Two of these hold a motor's encoder board, so 8,000 are needed a year. The board carries a magnetic sensor that reads a magnet on the motor's shaft and has to run 0.8 mm from it. For that, the board's near face must stand 10 mm off the motor's rear face, square to the shaft and centred on it. The motor has M2.5 threads, 6 mm deep, at 11 mm across and 7.5 mm up from the shaft, and at the point diagonally opposite. The board is 1.2 mm thick with 3.7 mm holes at the same places. A plastic cap goes over it, with a 3.8 mm pocket 0.9 mm deep round each point, and an M2 screw that enters up to 4.8 mm clamps cap and board together. The motor vibrates, and the spacers should not disturb the magnet's field.

Brass is not magnetic and turns quickly, so the spacer is cut from 5 mm hexagon bar and turned from both ends. The bar's own flats take the spanner.

The hexagon is 10 mm long and sets the board's distance directly. On the motor side is an M2.5 stud 5 mm long, undercut at its root so that the shoulder seats flat; it stays clear of the bottom of the 6 mm thread. Removable thread locker on the stud keeps the motor's vibration from working it loose. The M2 screw goes in dry, because the locker can crack the plastic cap.

At the other end a 3.6 mm pilot passes through the board's hole and centres it. The pilot is 1.9 mm long. It stands 0.7 mm into the cap's 0.9 mm pocket, so it centres the cap too but never bottoms, and the screw's force reaches the board. The M2 thread is 6 mm deep, more than the screw needs.

The part in CadQuery (millimetres):

```python
"""Board spacer. Screwed into the motor; its pilot centres the board and the cap.

z = 0 is at the pilot's free end and +z points toward the motor, whose rear face lies at z = 11.9.
"""

import math
import cadquery as cq

EDGE = 0.4  # lead-in on turned pieces
TAP_DRILL = {2: 1.6, 3: 2.5, 5: 4.2, 6: 5, 8: 6.8}
DRILL_POINT = 140
BOARD_T = 1.2
BOARD_HOLE_D = 3.7
STANDOFF_L, STANDOFF_FLATS, STANDOFF_STUD, STANDOFF_RELIEF, STANDOFF_TAP = 10, 5, (2.5, 5), (1.8, 1.3), (6, 7.5)  # M2.5 outside, M2 inside
STANDOFF_PILOT = (BOARD_HOLE_D - 0.1, BOARD_T + 0.7)  # through the board and into the cap


def tan(degrees):
    return math.tan(math.radians(degrees))


STANDOFF_FOOT, STANDOFF_CORNERS = STANDOFF_PILOT[1] + STANDOFF_L, STANDOFF_FLATS / math.cos(math.radians(30))
STANDOFF_END = STANDOFF_FOOT + STANDOFF_STUD[1]
STANDOFF_OUT = [
    (0, 0),
    (STANDOFF_PILOT[0] - 2 * 0.3, 0),
    (STANDOFF_PILOT[0], 0.3),
    STANDOFF_PILOT,
    (STANDOFF_CORNERS + 0.1 - 2 * EDGE, STANDOFF_PILOT[1]),
    (STANDOFF_CORNERS + 0.1, STANDOFF_PILOT[1] + EDGE),
    (STANDOFF_CORNERS + 0.1, STANDOFF_FOOT - EDGE),
    (STANDOFF_CORNERS + 0.1 - 2 * EDGE, STANDOFF_FOOT),
    (STANDOFF_RELIEF[0], STANDOFF_FOOT),
    (STANDOFF_RELIEF[0], STANDOFF_FOOT + STANDOFF_RELIEF[1]),
    (STANDOFF_STUD[0], STANDOFF_FOOT + STANDOFF_RELIEF[1]),
    (STANDOFF_STUD[0], STANDOFF_END - 0.3),
    (STANDOFF_STUD[0] - 2 * 0.3, STANDOFF_END),
    (0, STANDOFF_END),
]


def turned(contour):
    """A round piece about the z axis from a closed contour of (diameter, z)."""
    return cq.Workplane("XZ").polyline([(d / 2, z) for d, z in contour]).close().revolve(360, (0, 0, 0), (0, 1, 0))


def tapped(m, depths):
    """A blind hole from z = 0 along +z with the drill's point, and its thread at the major diameter."""
    thread_depth, depth = depths
    d = TAP_DRILL[m]
    return turned([
        (0, 0),
        (m, 0),
        (m, thread_depth),
        (d, thread_depth),
        (d, depth),
        (0, depth + d / 2 / tan(DRILL_POINT / 2)),
    ])


spacer = (
    cq.Workplane("XY")
    .polygon(6, STANDOFF_CORNERS)
    .extrude(STANDOFF_END)
    .intersect(turned(STANDOFF_OUT))
    .cut(tapped(2, STANDOFF_TAP))
)

result = spacer
```
